- Job: the upright of a microscope stand. It guides a vertical slide and holds the focus shaft.
- Datum: middle of the foot's front edge, x to the rear, z up, in mm.
- Slide: 42 wide, 180 long, moving up to 92, its lowest end at z 15. It runs on 5 mm balls centred at x 5.5, y ±21.5. The column's two wires each side, 2 mm thick, lie at x 5.5 ±2.475, y ±23.975, within 0.02.
- Behind the slide a rack reaches x 15 and y 17.
- Slide's lower stop: an M5 screw standing up from the base at (12, -16), its head 8.5 across and its top set between z 15 and 32.
- Focus shaft: across at x 18.55, z 115, in two 14 mm press-fit bushes whose flanges, 20 across, seat at y ±32. Each takes up to 425 N.
- Foot: M5 screws from below at (15, ±27) and (32, ±15); cable, 3 mm, down through (35, -4).
- Top: M4 at (16, ±25) and M3 at (26, ±24).
- Load: a 5 kg head, 134 in front of the datum.
- 3,000 a year.

The slide's length and travel fix the height: 15 + 92 + 180 = 287 mm. A channel open to the front takes the slide, with room behind it for rack, pinion and cable.

The column is 66 mm wide. That leaves 8 mm of metal outside the wire grooves and gives the bushes a long seat. Such walls are thick for pressure die casting, so it is a gravity die casting in A356, with 1.1 mm of stock in the channel where the guide is machined.

The grooves are 6.95 mm wide and about 3 mm deep with square corners, and each wire lies in a corner. They are milled along the full length in one setting to hold 0.02 mm.

A cross web 63 mm up, 3.1 mm thick at its front edge and 4.3 mm at the back, ties the side walls together, with a notch for the cable. The front foot screws enter blind threads in the side walls, and the rear ones enter 14 mm high bosses. Each bush has a spot face, because the drafted outside isn't square to the shaft.

The part in CadQuery (millimetres):

```python
"""Column."""

import cadquery as cq
from math import radians, sqrt, tan

SIDES = (1, -1)
PITCH = {3: 0.5, 4: 0.7, 5: 0.8, 6: 1}
bolt_tap = 12
top_tap = 8.5
draft, core_draft = 1, 2
gravity_stock = 1.1
deck_z = 40
wire_hole = 6
column_x, column_w, column_deep, column_h, column_r, column_chamfer = 134, 66, 46, 287, 20, 1.5
channel_w, channel_deep, channel_r, guide_deep, pocket_draft = 44, 42, 11, 12, 1.3
web_z, web_t, web_r, web_apex, foot_t = 63, 2.5, 24, 27, 5
foot_boss_x, foot_boss_y, foot_boss_h = 27, 11, 14
column_bolts = [(x, s * y) for x, y in ((15, 27), (32, 15)) for s in SIDES]
cap_screws = [(26, s * 24) for s in SIDES]
stop_plate_screws = [(16, s * 25) for s in SIDES]
cable_x = 35
cable_y = -4
slide_x = column_x - 1
slide_w = 42
slide_t = 11.7
ball_d, wire_d, race_x, race_y = 5, 2, 139.5, (channel_w + slide_w) / 4
wire_off = (ball_d + wire_d) / 2 / sqrt(2)
groove = wire_off + wire_d / 2  # half the width of a way, and its depth from the balls' centres
module = 0.5
pinion_teeth = 15
rack_shift = 0.5
rack_t = 4
shim_t, mesh_gap = 0.3, 0.05  # the shim under the rack is picked from 0.1 to 0.5 to set the mesh
rack_x, rack_pitch_x = slide_x + slide_t + shim_t, rack_t - module
axis_x, axis_z = rack_x + rack_pitch_x + module * (pinion_teeth / 2 + rack_shift) + mesh_gap, 155
bush_d = 14
bush_y = 32
spot_d = 22


def tapped(size, depth, places):
    """Blind tapped holes, downward: the drill goes three pitches past the thread."""
    thread = cq.Workplane("XY").pushPoints(places).circle(size / 2).extrude(-depth)
    drill = (
        cq.Workplane("XY")
        .pushPoints(places)
        .circle((size - PITCH[size]) / 2)
        .extrude(-depth - 3 * PITCH[size])
    )
    return thread.union(drill)


def column_blank():
    front, rear = column_w / 2, column_w / 2 - column_deep * tan(radians(draft))
    half = [(0, front - column_chamfer), (column_chamfer, front), (column_deep, rear)]
    return (
        cq.Workplane("XY")
        .polyline([(x, -y) for x, y in half] + half[::-1])
        .close()
        .extrude(column_h)
        .edges("|Z and >X")
        .fillet(column_r)
    )


def wedge(x0, z0, z1, angle):
    """A wall across the column that lies from z0 to z1 at x0 and thickens toward the back."""
    grow = (column_deep - x0) * tan(radians(angle))
    return (
        cq.Workplane("XZ")
        .polyline([(x0, z0), (column_deep, z0 - grow), (column_deep, z1 + grow), (x0, z1)])
        .close()
        .extrude(column_w, both=True)
    )


def column_room():
    """What the core of the die forms: the channel, less the cross web, the foot and its bosses."""
    front = channel_w / 2 - gravity_stock
    rear = front - channel_deep * tan(radians(pocket_draft))
    webs = wedge(0, web_z - web_t / 2, web_z + web_t / 2, 1.2).union(wedge(0, -5, foot_t - 0.6, 1.2))
    webs = webs.cut(
        cq.Workplane("XY", origin=(web_apex - web_r, 0, -10)).circle(web_r).extrude(column_h + 10)
    )
    notch = (  # notch for the lamp cable
        cq.Workplane("XY", origin=(0, 0, web_z))
        .polyline([
            (0, cable_y - 4),
            (cable_x + 3, cable_y - 2.5),
            (cable_x + 3, cable_y + 2.5),
            (0, cable_y + 4),
        ])
        .close()
        .extrude(5, both=True)
    )
    webs = webs.cut(notch)
    boss_deep = column_deep - foot_boss_x
    grow = 2 * boss_deep * tan(radians(core_draft))
    for s in SIDES:
        boss = (
            cq.Workplane("YZ", origin=(foot_boss_x, s * (foot_boss_y + 8), 0))
            .rect(16, 2 * foot_boss_h)
            .workplane(offset=boss_deep)
            .rect(16 + grow, 2 * foot_boss_h + grow)
            .loft(combine=True)
        )
        webs = webs.union(boss)
    return (
        cq.Workplane("XY", origin=(0, 0, -3))
        .polyline([(0, -front), (channel_deep, -rear), (channel_deep, rear), (0, front)])
        .close()
        .extrude(column_h + 6)
        .edges("|Z and >X")
        .fillet(channel_r)
        .cut(webs)
    )


part = column_blank().cut(column_room())
part = part.cut(
    cq.Workplane("XY").box(guide_deep, channel_w, column_h, centered=(False, True, False))
)
part = part.cut(
    cq.Workplane("XY", origin=(race_x - column_x, 0, 0))
    .box(2 * groove, 2 * (race_y + groove), column_h, centered=(True, True, False))
)

axis = (axis_x - column_x, axis_z - deck_z)
part = part.cut(
    cq.Workplane("XZ").moveTo(*axis).circle(bush_d / 2).extrude(column_w, both=True)
)
for s in SIDES:
    part = part.cut(
        cq.Workplane("XZ", origin=(0, s * bush_y, 0))
        .moveTo(*axis)
        .circle(spot_d / 2)
        .extrude(-s * (column_w - bush_y))
    )

part = part.cut(tapped(5, bolt_tap, column_bolts[:2]).mirror("XY"))
part = part.cut(
    cq.Workplane("XY").pushPoints(column_bolts[2:]).circle(5 / 2).extrude(foot_boss_h + 2)
)
part = part.cut(
    cq.Workplane("XY").moveTo(cable_x, cable_y).circle(wire_hole / 2).extrude(foot_t + 2)
)
for size, places in ((3, cap_screws), (4, stop_plate_screws)):
    part = part.cut(tapped(size, top_tap, places).translate((0, 0, column_h)))

result = part
```
